Design the rear wall of a laboratory bath circulator 178 mm wide, made 2,000 times a year: it lets out 24 m³/h of warm air through a frame window 136 mm wide and 20 to 158 mm above the bench, admits no 12 mm finger and carries a 62 × 120 mm label. It ends just below the level of the deck's rim, whose lower edge is 346 mm above the bench. Its inner face lies 159 mm behind the cabinet's centre, over M4 threads 77 mm to each side at 164 mm height, and a grip's M3 screws pass through it 45 and 72 mm to each side at 342 mm. On the centre line a 20 mm valve body ends against the inner face at 176 mm and takes a 12 mm threaded bonnet with a 22 mm flange from outside, a 12 mm drain tube passes at 148 mm, and the base, its underside 6 mm up, has a screw point for M4 147 mm behind the centre, with 8 mm screw heads 38 mm to each side.

Air, drain and the grip's screws all pass through this wall, so it is one flat sheet with a single bend at the foot: 1 mm DC01 steel, punched, bent and powder coated.

Its 31 slots of 40 × 4.5 mm open 56 cm², and 24 m³/h leaves at 1.2 m/s. The outer columns have 11 slots and the middle one 9, because the next two would crowd or cut the drain tube's hole.

Both drain holes are 15 mm. The tube has 1.5 mm to spare all round, so the panel slips over it. At the valve, the bonnet's flange clamps the sheet against the ring of the body between 15 and 19 mm.

The foot, 22 mm deep, lies under the base, with one M4 hole in the middle. Two notches 10 mm wide pass the 8 mm screw heads, so the foot lies flat. Between the bonnet and the grip's screws the sheet stays plain for the label.

The model, in CadQuery:

```python
"""Back panel."""

import cadquery as cq

T = 1
M3_CLEAR = 3.4
M4_CLEAR = 4.5
HALF_W, HALF_D, FOOT_H, FLANGE = 89, 160, 6, 20
BOTTOM = FOOT_H - T
SLOT_H = 4.5
SLOT_PITCH = 12
SLOT_Z = 28.5
END_SLOT, END_COLUMN = 40, 46
BACK_SCREWS = [(-77, 164), (77, 164)]
END_SCREW_Y, FRAME_SCREW_X = 147, 38
DECK_Z = 356
RIM = 10
BACK_GRIP = (-72, -45, 45, 72)
GRIP_SCREW_Z = -4
VALVE_Z = 176
NOZZLE_Z = 148
PIPE_D = 12


def pins(plane, points, d):
    """Cylinders on a plane, to cut holes with."""
    return cq.Workplane(plane).pushPoints(points).circle(d / 2).extrude(HALF_D + T)


BACK_GRIP_HOLES = [(x, DECK_Z - RIM + GRIP_SCREW_Z) for x in BACK_GRIP]

half, rows = HALF_W - T, (11, 9, 11)
foot = HALF_W - FLANGE - 2

face = cq.Workplane("XY", origin=(0, -HALF_D, BOTTOM)).box(
    2 * half, T, DECK_Z - RIM - 0.3 - BOTTOM, centered=(True, False, False)
)
# bend reliefs
reliefs = cq.Workplane("XY", origin=(0, -HALF_D - T, 0)).box(
    2 * (foot + 2), 3 * T, BOTTOM + 3, centered=(True, False, False)
)
flange = (
    cq.Workplane("YZ")
    .moveTo(-(HALF_D - FLANGE - 2), BOTTOM)
    .lineTo(-HALF_D + 2 * T, BOTTOM)
    .tangentArcPoint((-2 * T, 2 * T))
    .lineTo(-HALF_D, 20)
    .lineTo(-HALF_D + T, 20)
    .lineTo(-HALF_D + T, BOTTOM + 2 * T)
    .tangentArcPoint((T, -T))
    .lineTo(-(HALF_D - FLANGE - 2), BOTTOM + T)
    .close()
    .extrude(foot, both=True)
)
slots = (
    cq.Workplane("XZ")
    .pushPoints([(END_COLUMN * (i - 1), SLOT_Z + SLOT_PITCH * k) for i, count in enumerate(rows) for k in range(count)])
    .rect(END_SLOT, SLOT_H)
    .extrude(HALF_D + T)
)
# notches pass the frame's screws
notches = (
    cq.Workplane("XY")
    .pushPoints([(x, -(END_SCREW_Y + 5)) for x in (-FRAME_SCREW_X, FRAME_SCREW_X)])
    .box(10, END_SCREW_Y + 5, FOOT_H, centered=(True, False, False))
)

result = (
    face.cut(reliefs)
    .union(flange)
    .cut(slots)
    .cut(pins("XZ", BACK_GRIP_HOLES, M3_CLEAR))
    .cut(notches)
    .cut(pins("XZ", BACK_SCREWS, M4_CLEAR))
    .cut(pins("XY", [(0, -END_SCREW_Y)], M4_CLEAR))
    .cut(pins("XZ", [(0, VALVE_Z), (0, NOZZLE_Z)], PIPE_D + 3))
)
```
